A 500 V busbar block for three motor starters needs its front housing half, 50,000 a year. From the block's centre line (x), lower edge (y) and back (z), the rear half meets it at z 19, with locating bosses 5.8 mm across, 2.5 mm high, for 2.9 mm screws at (±45, 66) and (±29.4, 110.2). At x 0 and ±45, starters hook under lips 1 mm thick, edges at y 35.4 and 70.4, fronts at z 36.5; hooks sit 10 to 16 mm either side of centre, reach 2 mm under and pull 50 N each. Nine copper blades, 5 × 2 mm, stand at y 119.3 to 121.3, three a starter at 7.5 mm pitch, tips at z 47.4. Their feeding strips run at z 26 to 28 from y 76. Plug forks up to 2.4 mm wide grip the blades from the front, with 100 N a plug. A 12 mm finger must not touch them. The cover also keeps in what lies in the rear half: three busbars, front edges at z 14, and a rail slide with two springs at x ±17.5, its plate's front at z 9 and its spring cradles' at z 14.6. M4 screws at (±60, 58.5) fix the block through both halves, and an expansion plug at either side rests on the cover at z 29.6.

Everything here faces the front, so I mould it in flame-retardant PA6-GF30 with the towers along the draw. The blades are only 2.5 mm apart, so each strip gets its own lane, 6.4 mm wide at the joint, with a wall to the next. A funnel 1 mm wider on both faces of the blade guides each tip into a seat with 0.3 mm of play as the cover goes on.

Each tower has three mouths 6.2 mm wide. Their floor lies 1.6 mm in front of the blade tips and has slots of 2.6 mm, enough for the forks and too narrow for a finger.

The ledges are cored through the face from below, which saves side cores. Their lips are 1 mm thick for 2 mm, then thicken to 2 mm. The narrowest opening is 7.8 mm, where 50 N at the edge gives about 77 MPa as a plain cantilever. That is the part to test first.

The part in build123d (millimetres):

```python
"""Cover."""

from functools import cache
from math import radians, tan
from build123d import *

PITCH = 45
PLACES = (-PITCH, 0, PITCH)
HALF = 1.5 * PITCH
SEAM, FACE = 19, 31
WALL, ROOF, RIB = 1.8, 2, 1.5
CORNER_R, ROOM_R, DRAFT, SHUT_OFF, LEAD = 0.7, 0.8, 0.5, 3, 0.5
PLAY, FLOAT = 0.2, 0.3  # between two mouldings, and where a long or a third piece adds its tolerance
COVER_Y = 23.7
BACK_Y = 113.2
BULKHEAD_Y = (71, 73)  # parts the live bays from the dead room
INSIDE = HALF - WALL
OVER = 2  # a cut runs this far out of the piece
OUT = HALF + OVER
CHANNEL_Z = 5
FLOOR_Z = CHANNEL_Z + ROOF
FIX_X = 60
FIX_Y = (12.4, 58.5)
FIX_D = 4.5
POCKET_W = 9.8
POCKET_Z = 21
WINDOW_Y, WINDOW_Z = (66.3, 70.8), 27.3
PHASE_PITCH, FIRST_BAR_Y = 13, 105
BAR_Y = [FIRST_BAR_Y - phase * PHASE_PITCH for phase in range(3)]
DIVIDER_Y = [y - PHASE_PITCH / 2 for y in BAR_Y[:2]]
DIVIDER_T = 1.8
SOCKET_X = 57.2
SOCKET_Y = (74.5, 111.7)
GROOVE_W = 2.3
GROOVE_DEEP = 0.7
GROOVE_Z = 27
LAP = 2.5
SHOULDER_X, SHOULDER_Y, SHOULDER_Z = 55.6, 72.2, 29.6
FIELD_X, FIELD_L, FIELD_DEEP, MARK_OFFSET = (47.7, 54), 7.3, 0.4, 0.8
BAYS = [(DIVIDER_Y[0] + DIVIDER_T / 2, BACK_Y - RIB),
        (DIVIDER_Y[1] + DIVIDER_T / 2, DIVIDER_Y[0] - DIVIDER_T / 2),
        (BULKHEAD_Y[1], DIVIDER_Y[1] - DIVIDER_T / 2)]
TOWER_HALF, TOWER_Y, TOWER_Z = 12.2, (113.7, 126.7), 56.4
LANE_PITCH, MOUTH_W, MOUTH_Z, FORK_W, FORK_Y = 7.5, 6.2, 49, 2.6, (116.6, 124.3)
LANES = (-LANE_PITCH, 0, LANE_PITCH)
LANE_W, LANE_Y, LANE_Z, SEAT_Z, SEAT_LEAD = 6.4, (115.4, 124.3), 45, 48, 1
RECESS_Y, RECESS_Z, LEAD_Z, FIN_T, FIN_BEVEL = 115, 48.5, 53.3, 1.2, 0.8
STEP_Y, STEP_Z, FLUTE_W, FLUTE_Y, FLUTE_Z = 125.4, 45.3, 5, 125.6, 23
LEDGE_Y, LEDGE_Z, LEDGE_LIP, LEDGE_GAP, LEDGE_WEB = (35.4, 70.4), 36.5, 1, 15, 2
LIP_L, HAUNCH_L = 2, 1.7  # behind the lip the roof thickens to a full wall
LOWER_L, LOWER_BEVEL, LOWER_HOLLOW = 7.6, 1, 5.8
UPPER_L, UPPER_BEVEL, UPPER_HOLLOW, UPPER_END = 7, 2, 4.4, 63.5
BOSS_Y, BOSS_D, BOSS_Z, BOSS_R = sum(LEDGE_Y) / 2, 7.5, 36.3, 0.4
BOSS_HOLE, BOSS_LEAD_D, BOSS_LEAD = 2.5, 3.4, 1
EYE_X, EYE_Y, EYE_D, EYE_Z, EYE_HOLE, EYE_LEAD_D = 17.5, 46.8, 5.5, 33.5, 3.2, 3.8
CATCHES = (-17.5, 17.5)
SLIDE_Y = (31.3, 46.4)
SLIDE_TRAVEL = 3.4
SLIDE_H = 7.6
PLATE_T = 2
KEEPER_Y = (30, 43.3)
WELL_AT, WELL_D, SCREW_Z = (PITCH, 66), 6.4, 23.5
NOOK_AT, NOOK_X, NOOK_Y, NOOK_R = (29.4, 110.2), 26, 107, 3.4
SCREWS = [(side * x, y, SCREW_Z) for x, y in (WELL_AT, NOOK_AT) for side in (-1, 1)]
CLEAR_D = 3.4
NECK_D, NECK_Z = 5.8, SEAM + LAP
COPPER_T = 2
BAR_Z = (4, 14)
BRANCH_W = 5
RUN_Z = 26
BLADE_Y = 119.3


def about(middle, size):
    return middle - size / 2, middle + size / 2


def lean(height):
    return height * tan(radians(DRAFT))


def drafted(sketch, z):
    """The sketch extruded from z[0] to z[1], narrowing by the draft on its way."""
    with BuildPart() as part:
        extrude(Pos(Z=z[0]) * sketch, z[1] - z[0])
        draft(part.faces().sort_by(Axis.Z)[1:-1], Plane((0, 0, z[0]), z_dir=(0, 0, z[1] - z[0])), DRAFT)
    return part.solid()


def block(x, y, z, r=0):
    size = x[1] - x[0], y[1] - y[0]
    with BuildSketch() as sketch, Locations((sum(x) / 2, sum(y) / 2)):
        RectangleRounded(*size, r) if r else Rectangle(*size)
    return drafted(sketch.sketch, z)


def room(x, y, z):
    """A block with its corners and its far end rounded."""
    solid = block(x, y, z)
    mouth = solid.faces().sort_by(Axis.Z)[0 if z[1] > z[0] else -1]
    return solid.fillet(ROOM_R, solid.edges() - mouth.edges())


def post(at, d, z, reach=0, way=0):
    """A round post, or one drawn out by reach in the direction way."""
    with BuildSketch() as sketch, Locations(Location(at, way)):
        SlotCenterPoint((reach / 2, 0), (0, 0), d) if reach else Circle(d / 2)
    return drafted(sketch.sketch, z)


def bevelled(solid, size, way):
    """The solid with a bevel on the top edge that lies furthest that way."""
    return solid.chamfer(size, None, [solid.edges().group_by(Axis.Z)[-1].sort_by(Axis((0, 0, 0), way))[-1]])


def pointed(solid, end, along):
    """The solid with lead-ins on the edges of its lower (0) or upper (-1) end that run along an axis."""
    return solid.chamfer(LEAD, None, solid.edges().group_by(Axis.Z)[end].filter_by(along))


def across(points, x):
    """An outline in y and z, extruded over the span x."""
    with BuildPart() as part:
        with BuildSketch(Plane.YZ.offset(x[0])):
            Polygon(*points, align=None)
        extrude(amount=x[1] - x[0], dir=(1, 0, 0))
    return part.part


def both(*solids):
    return [*solids, *(solid.mirror(Plane.YZ) for solid in solids)]


def each(places, *solids):
    return [Pos(x) * solid for x in places for solid in solids]


def cut(solids):
    add(solids, mode=Mode.SUBTRACT)


@cache
def cover_outside():
    inner, outer = (LEDGE_GAP / 2, PITCH - LEDGE_GAP / 2), PITCH + LEDGE_GAP / 2
    with BuildPart() as part:
        add(block((-HALF, HALF), (COVER_Y, SOCKET_Y[0]), (SEAM, FACE), CORNER_R))
        add(block((-SOCKET_X, SOCKET_X), (BULKHEAD_Y[0], BACK_Y), (SEAM, FACE)))
        add(each(PLACES, block((-TOWER_HALF, TOWER_HALF), (BACK_Y - RIB, TOWER_Y[1]), (SEAM, TOWER_Z))))
        # The lower and the upper row of ledges
        for x in (inner, (outer, HALF - lean(FACE - SEAM))):
            add(both(bevelled(block(x, (LEDGE_Y[0], LEDGE_Y[0] + LOWER_L), (FACE, LEDGE_Z)), LOWER_BEVEL, (0, 1, 0))))
        for x in (inner, (outer, UPPER_END)):
            add(both(bevelled(block(x, (LEDGE_Y[1] - UPPER_L, LEDGE_Y[1]), (FACE, LEDGE_Z)), UPPER_BEVEL, (0, -1, 0))))
        # A boss and two eyes at each place
        boss = post((0, BOSS_Y), BOSS_D, (FACE, BOSS_Z))
        add(each(PLACES, boss.fillet(BOSS_R, boss.edges().group_by(Axis.Z)[-1])))
        add(each(PLACES, *both(post((EYE_X, EYE_Y), EYE_D, (FACE, EYE_Z), reach=EYE_D, way=-90))))
    return part.part


def blade_seat():
    """Holds the tip of a blade; its funnel finds the blade as the cover goes on."""
    near, far = BLADE_Y - FLOAT, BLADE_Y + COPPER_T + FLOAT
    throat = LANE_Z + SEAT_LEAD
    outline = [(near - SEAT_LEAD, LANE_Z), (far + SEAT_LEAD, LANE_Z), (far, throat), (far, SEAT_Z), (near, SEAT_Z), (near, throat)]
    return across(outline, about(0, BRANCH_W + 2 * FLOAT))


def ledge_core(x, edge, way, hollow):
    """The hollow of a ledge, from the edge of its lip inward."""
    lip, roof, mouth = LEDGE_Z - LEDGE_LIP, LEDGE_Z - ROOF, -PLAY / 2
    outline = [(mouth, lip), (LIP_L, lip), (LIP_L + HAUNCH_L, roof), (hollow, roof), (hollow, SEAM), (mouth - (lip - SEAM) * tan(radians(SHUT_OFF)), SEAM)]
    room = block(x, sorted((edge - way * 2 * PLAY, edge + way * hollow)), (WINDOW_Z, LEDGE_Z))
    return room & across([(edge + way * deep, z) for deep, z in outline], (0, OUT))


def keepers(z, more=0):
    """Cross ribs over each spring of the slide."""
    return both(*(block((CATCHES[1] - RIB - more, PITCH / 2), about(y, RIB + 2 * more), z) for y in KEEPER_Y))


@cache
def cover_rooms():
    up, down, held = (SEAM, FACE - ROOF), (FACE, SEAM), RUN_Z + COPPER_T + FLOAT
    first, lane = LEDGE_GAP / 2 + RIB, about(0, LANE_W)
    with BuildPart() as part:
        # The dead room, with the windows in its corners
        add(room((-INSIDE, INSIDE), (COVER_Y + WALL, BULKHEAD_Y[0]), up))
        add(both(block((SOCKET_X, INSIDE), (WINDOW_Y[0], BULKHEAD_Y[1]), (SEAM, WINDOW_Z)), block((FIX_X, OUT), WINDOW_Y, (SEAM, WINDOW_Z))))
        # Walls stay round the pockets and screw wells and under the low corners, and ribs over the slide and its springs
        cut(both(post((FIX_X, FIX_Y[1]), POCKET_W + 2 * WALL, down, reach=POCKET_W)))
        cut(both(post(WELL_AT, WELL_D + 2 * RIB, down), block(about(WELL_AT[0], WELL_D - RIB), (WELL_AT[1], BULKHEAD_Y[1]), down)))
        cut(both(block((UPPER_END - RIB, HALF), (FIX_Y[1], SOCKET_Y[0]), (FACE, WINDOW_Z))))
        cut(both(block(about(PITCH / 2, RIB + 2 * lean(FACE - SEAM)), (COVER_Y, BULKHEAD_Y[1]), down)))
        cut(keepers(down, lean(FACE - SEAM)))
        # The ledges are cored through the face: the lower row opens to the lower edge, the upper row to the towers
        for edge, way, hollow, end in ((LEDGE_Y[0], 1, LOWER_HOLLOW, INSIDE), (LEDGE_Y[1], -1, UPPER_HOLLOW, UPPER_END - RIB)):
            spans = (first, (PITCH - LEDGE_WEB) / 2), ((PITCH + LEDGE_WEB) / 2, PITCH - first), (PITCH + first, end - PLAY)
            add(both(*(ledge_core(x, edge, way, hollow) for x in spans)))
        # Rooms between the places, clear of the screw nooks, and a socket under each screw for its boss
        add(both(room((TOWER_HALF, PITCH - TOWER_HALF), (BULKHEAD_Y[1], BACK_Y - WALL), up)))
        cut(both(block((NOOK_X - RIB, PITCH), (NOOK_Y - RIB, TOWER_Y[1]), down, NOOK_R + RIB)))
        add(both(post(NOOK_AT, NECK_D + 2 * PLAY, (SEAM, NECK_Z), reach=NECK_D, way=90), post(WELL_AT, NECK_D + 2 * PLAY, (SEAM, NECK_Z))))
        # A walled lane for each branch passes under the tower's wall on the side of the ledges, turns up, and ends in a seat for the blade
        add(each(PLACES, *each(LANES, block(lane, (BULKHEAD_Y[1], TOWER_Y[0]), up),
                               block(lane, (BULKHEAD_Y[1], LANE_Y[1]), (SEAM, held)),
                               block(lane, LANE_Y, (SEAM, LANE_Z)),
                               blade_seat())))
        cut(both(block((SHOULDER_X - WALL, HALF), (SHOULDER_Y, RECESS_Y), (FACE, held))))
        # Grooves in the socket walls, over the dividers
        add(both(*(block((SOCKET_X - GROOVE_DEEP, SOCKET_X + OVER), about(y + MARK_OFFSET, GROOVE_W), (SEAM, GROOVE_Z)) for y in DIVIDER_Y)))
    return part.part


def tower_cuts():
    wide, top, far = about(0, 2 * (TOWER_HALF + OVER)), TOWER_Z, TOWER_Y[1] + OVER
    with BuildPart() as part:
        # The side toward the ledges, with its recess and lead-in
        add(block(wide, (NOOK_Y, TOWER_Y[0]), (top, FACE)))
        add(block(about(0, 2 * LANE_PITCH + MOUTH_W), (NOOK_Y, RECESS_Y), (top, RECESS_Z)))
        add(across([(NOOK_Y, LEAD_Z), (TOWER_Y[0] - PLAY, LEAD_Z), (RECESS_Y, top), (NOOK_Y, top)], wide))
        # The side away from the ledges, with its step, bevel and flute
        add(block(wide, (STEP_Y, far), (top, STEP_Z)))
        add(across([(STEP_Y - FIN_BEVEL, top), (STEP_Y + FIN_BEVEL, top - 2 * FIN_BEVEL), (far, top)], wide))
        add(block(about(0, FLUTE_W), (FLUTE_Y, far), (STEP_Z, FLUTE_Z)))
        # Three mouths between the fins, each with a slot that lets the plug's fork reach the blade and keeps a finger out
        add(each(LANES, block(about(0, MOUTH_W), (RECESS_Y + FIN_T, far), (top, MOUTH_Z)), block(about(0, FORK_W), FORK_Y, (MOUTH_Z, LANE_Z))))
        # The slots run out through the side away from the ledges, level with its step
        add(each(LANES, block(about(0, FORK_W), (BLADE_Y, far), (MOUTH_Z, STEP_Z))))
    return part.part


@cache
def cover_cuts():
    low = (FACE, SHOULDER_Z)
    with BuildPart() as part:
        # Screw nooks up to the side of the outer towers, screw wells and side pockets
        add(both(block((NOOK_X, PITCH), (NOOK_Y, TOWER_Y[1]), (FACE, SCREW_Z), NOOK_R)))
        cut(both(block((PITCH - TOWER_HALF, HALF), (BAR_Y[1], TOWER_Y[1] + OVER), (SEAM, TOWER_Z))))
        add(both(post(WELL_AT, WELL_D, (FACE, SCREW_Z)), post((FIX_X, FIX_Y[1]), POCKET_W, (FACE, POCKET_Z), reach=POCKET_W)))
        # The shoulder that the expansion plug rests on, and the fields for the phase marks
        add(both(block((SHOULDER_X, OUT), (SHOULDER_Y, TOWER_Y[0] - 2 * PLAY), low), block((UPPER_END, OUT), (WINDOW_Y[0], BAR_Y[2]), low)))
        add(both(*(block(FIELD_X, about(y + MARK_OFFSET, FIELD_L), (FACE, FACE - FIELD_DEEP)) for y in BAR_Y)))
        add(each(PLACES, tower_cuts()))
    return part.part


with BuildPart() as cover:
    add(cover_outside())
    cut(cover_rooms())
    cut(cover_cuts())
    # Feet reach into the base: they keep the bars, the slide and its springs in, with play
    for near, far in BAYS:
        feet = (TOWER_HALF - RIB / 2, PITCH - TOWER_HALF + RIB / 2)
        add(both(*(pointed(block(about(x, RIB), (near + LEAD, far - LEAD), (SEAM, BAR_Z[1] + FLOAT)), 0, Axis.X) for x in feet)))
    add(both(block(about(PITCH / 2, RIB), (SLIDE_Y[0] - SLIDE_TRAVEL, SLIDE_Y[1]), (SEAM, FLOOR_Z + PLATE_T + 2 * PLAY))))
    add(keepers((SEAM, FLOOR_Z + SLIDE_H + FLOAT)))
    with Locations(*[(x, BOSS_Y, BOSS_Z) for x in PLACES]):
        CounterBoreHole(BOSS_HOLE / 2, BOSS_LEAD_D / 2, BOSS_LEAD, BOSS_Z - FACE + ROOF)
    with Locations(*[(x + side * EYE_X, EYE_Y, EYE_Z) for x in PLACES for side in (-1, 1)]):
        CounterSinkHole(EYE_HOLE / 2, EYE_LEAD_D / 2, EYE_Z - FACE + ROOF, 90)
    with Locations(*SCREWS):
        Hole(CLEAR_D / 2, SCREW_Z - SEAM)
    with Locations((-FIX_X, FIX_Y[1], POCKET_Z), (FIX_X, FIX_Y[1], POCKET_Z)):
        Hole(FIX_D / 2, POCKET_Z - SEAM)

result = cover.part
```
